- Drives a robot's wrist by toothed belt: HTD 3M, 6 mm wide, to a 30-tooth pulley, reducing speed 1.5:1.
- Datum: the motor's flange face.
- Shaft: 8 mm with a flat 3.5 mm from its centre, from a shoulder at 4.5 mm to its end at 13 mm. An M4 screw with an 11 mm washer closes it.
- The belt runs from 6 to 12 mm. The 30-tooth pulley has a flange on the motor's side of the belt, up to 5.5 mm, which keeps the belt from running toward the motor.
- A mounting plate covers the face up to 3 mm. The cover outside begins at 18.5 mm, and the screw's head needs about 3 mm below it.
- Torque up to 1.1 N·m, both ways; up to 6,000 rpm.
- Closed, dry room. The motor is light, and quick reversals matter.
- Yearly need: 4,000.

A ratio of 1.5:1 to 30 teeth gives 20 grooves and an outside diameter of 18.3 mm. The belt pulls with 1.1/0.0095 = 115 N, spread over about nine teeth. Aluminium carries that and adds little inertia.

The toothed part is 7.7 mm wide for the 6 mm belt. A flange of 22 mm stands on the outer side only, 0.2 mm from the belt, and keeps it from running off the shaft's end. Without a second flange the piece is turned from one side of the bar.

The total length is 8.7 mm. It ends 0.2 mm beyond the shaft, so the washer clamps the pulley against the shoulder and not the shaft. The flat in the bore carries the torque. Between bore and groove bottom 3.9 mm of metal remains.

The part in CadQuery (millimetres):

```python
"""Bend motor pulley. z = 0 is its end on the shaft's shoulder, 4.5 mm from the motor's flange face; +Z points away from the motor."""

import math
import cadquery as cq

SHAFT_D = 8
BELT_PITCH = 3
BEND_PULLEYS = (20, 30)


def pulley_d(teeth):
    return round(teeth * BELT_PITCH / math.pi - 0.76, 2)


FLAT = 3.5
PULLEY_W = 7.7
GROOVE_D = 2
GROOVE_DEPTH = 1.3
FLANGE_D = 22
FLANGE_W = 1
LEAD = 0.3  # on each edge that stands out

teeth = BEND_PULLEYS[0]
length = PULLEY_W + FLANGE_W
r = pulley_d(teeth) / 2
mouth = FLAT + LEAD

# The blank, with a 45 degree countersink in each end that leaves the bore's lead-ins
blank = (
    cq.Workplane("XZ")
    .polyline([
        (0, mouth),
        (mouth, 0),
        (r - LEAD, 0),
        (r, LEAD),
        (r, PULLEY_W),
        (FLANGE_D / 2, PULLEY_W),
        (FLANGE_D / 2, length),
        (mouth, length),
        (0, length - mouth),
    ])
    .close()
    .revolve(360, (0, 0), (0, 1))
)

grooves = (
    cq.Workplane("XY")
    .polarArray(r - GROOVE_DEPTH + GROOVE_D, 0, 360, teeth)
    .slot2D(2 * GROOVE_D, GROOVE_D)
    .extrude(PULLEY_W)
)

# The bore, with its driving flat at +X
half_flat = math.sqrt((SHAFT_D / 2) ** 2 - FLAT**2)
d_bore = (
    cq.Workplane("XY")
    .moveTo(FLAT, -half_flat)
    .lineTo(FLAT, half_flat)
    .threePointArc((-SHAFT_D / 2, 0), (FLAT, -half_flat))
    .close()
    .extrude(length)
)

result = blank.cut(grooves).cut(d_bore)
```
